The steel handle of a water valve needs a comfortable cover that can be spotted in a dim plant room. The handle is a chromed strip, 3 mm thick and 16 mm wide. Measured from its pivot, with the underside of its flat foot as z = 0, it rises at 47° and bends level between about 21 and 27 mm, 11.7 mm higher. It ends in a rounded tip at 93 mm.

A nut on the pivot reaches 8.2 mm out and must stay free for a spanner. Covered, the handle may reach 105 mm from the pivot and z = 21. Hands will pull on it with up to 150 N, so the cover must not slide off. Indoor use, damp at times. We need 100,000 a year.

The cover must cling to a cranked strip, so I mould it straight over the plated steel in red TPE. A separate sleeve would have to be stretched on, and could creep off.

The wall is 1 mm on the strip's faces and sides, which makes the section 18 x 5 mm with 1.9 mm corners: soft edges for the hand. Over the strip's square edges the wall thins to 0.6 mm, and to 0.5 mm at the tip's corners. The end is rounded and reaches 94 mm from the pivot; the top stands at z = 15.7.

It starts 21.5 mm from the pivot, and its underside starts at z = 7.9, so it wraps nearly all of the upper bend. The bend resists a straight pull along the blade, but bend and squeeze alone would miss the 150 N by about half. TPE doesn't bond to chrome. With 1.5% shrinkage, a modulus of 10 MPa and a friction of 0.5, its squeeze holds about 2π x 0.15 N/mm x 70 mm x 0.5 = 33 N, and the bend, where the soft mouth need only stretch over a 2 mm step, adds roughly 40 N. So two plugs of TPE, 6 mm across, pass through the blade 55 and 75 mm from the pivot, and tie the cover's top to its underside. I ask the lever's designer for the two 6 mm holes they fill, punched before the blade is plated. Even with the whole pull on them, the plugs shear at 150 / (4 x 28.3) = 1.3 MPa, which a TPE with a tensile strength of 5 MPa or more will bear. The start is also 13 mm clear of the nut's corners, which leaves room for a spanner.

CAD program (CadQuery, mm):

```python
"""Grip."""

from math import cos, radians, sin, tan
import cadquery as cq

LEVER_T, LEVER_W, LEVER_REACH = 3, 16, 93
CRANK_X, CRANK_ANGLE, CRANK_RISE = 13.1, 47, 11.7  # of the strip's middle plane
CRANK_RADII = (3, 6)  # inside the lower and the upper bend
TIP_R = 7.5
GRIP_X, GRIP_FOOT, GRIP_WALL, GRIP_R = 21.5, 7.9, 1, 1.9
PLUG_D, PLUG_X = 6, (55, 75)  # TPE fills these holes in the blade, so the grip can't slide off
CRANK_TOP_X = CRANK_X + CRANK_RISE / tan(radians(CRANK_ANGLE))


def lever_path(start, end):
    """The middle line of the cranked strip, from x = start to x = end; the eye's underside is z = 0."""
    low, high = LEVER_T / 2, LEVER_T / 2 + CRANK_RISE
    angle = radians(CRANK_ANGLE)
    # distance from each corner to the ends of its bend
    t_low, t_high = [(r + LEVER_T / 2) * tan(angle / 2) for r in CRANK_RADII]
    return (
        cq.Workplane("XZ")
        .moveTo(start, low)
        .lineTo(CRANK_X - t_low, low)
        .tangentArcPoint((CRANK_X + t_low * cos(angle), low + t_low * sin(angle)), relative=False)
        .lineTo(CRANK_TOP_X - t_high * cos(angle), high - t_high * sin(angle))
        .tangentArcPoint((CRANK_TOP_X + t_high, high), relative=False)
        .lineTo(end, high)
        .wire()
        .val()
    )


def make_blade():
    """The lever's cranked blade, with its rounded tip and the holes for the plugs."""
    return (
        cq.Workplane("YZ", origin=(0, 0, LEVER_T / 2))
        .rect(LEVER_W, LEVER_T)
        .sweep(lever_path(0, LEVER_REACH))
        .edges("|Z and >X")
        .fillet(TIP_R)
        .cut(
            cq.Workplane("XY")
            .pushPoints([(x, 0) for x in PLUG_X])
            .circle(PLUG_D / 2)
            .extrude(CRANK_RISE + 2 * LEVER_T)
        )
    )


w, h, tip = LEVER_W + 2 * GRIP_WALL, LEVER_T + 2 * GRIP_WALL, LEVER_REACH - LEVER_W / 2

section = cq.Sketch().rect(w, h).vertices().fillet(GRIP_R)
half_section = (
    cq.Sketch()
    .push([(-w / 4, 0)])
    .rect(w / 2, h)
    .reset()
    .vertices("<X")
    .fillet(GRIP_R)
)

sleeve = (
    cq.Workplane("YZ", origin=(0, 0, LEVER_T / 2))
    .placeSketch(section)
    .sweep(lever_path(0, tip))
)
# round tip
round_tip = (
    cq.Workplane("YZ", origin=(tip, 0, LEVER_T / 2 + CRANK_RISE))
    .placeSketch(half_section)
    .revolve(180, (0, 0, 0), (0, 1, 0))
)
# everything beyond GRIP_X and above GRIP_FOOT
keep = cq.Workplane("XY", origin=(GRIP_X, 0, GRIP_FOOT)).box(
    LEVER_REACH, 2 * w, 2 * CRANK_RISE, centered=(False, True, False)
)

grip = sleeve.union(round_tip).intersect(keep).cut(make_blade())

result = grip
```
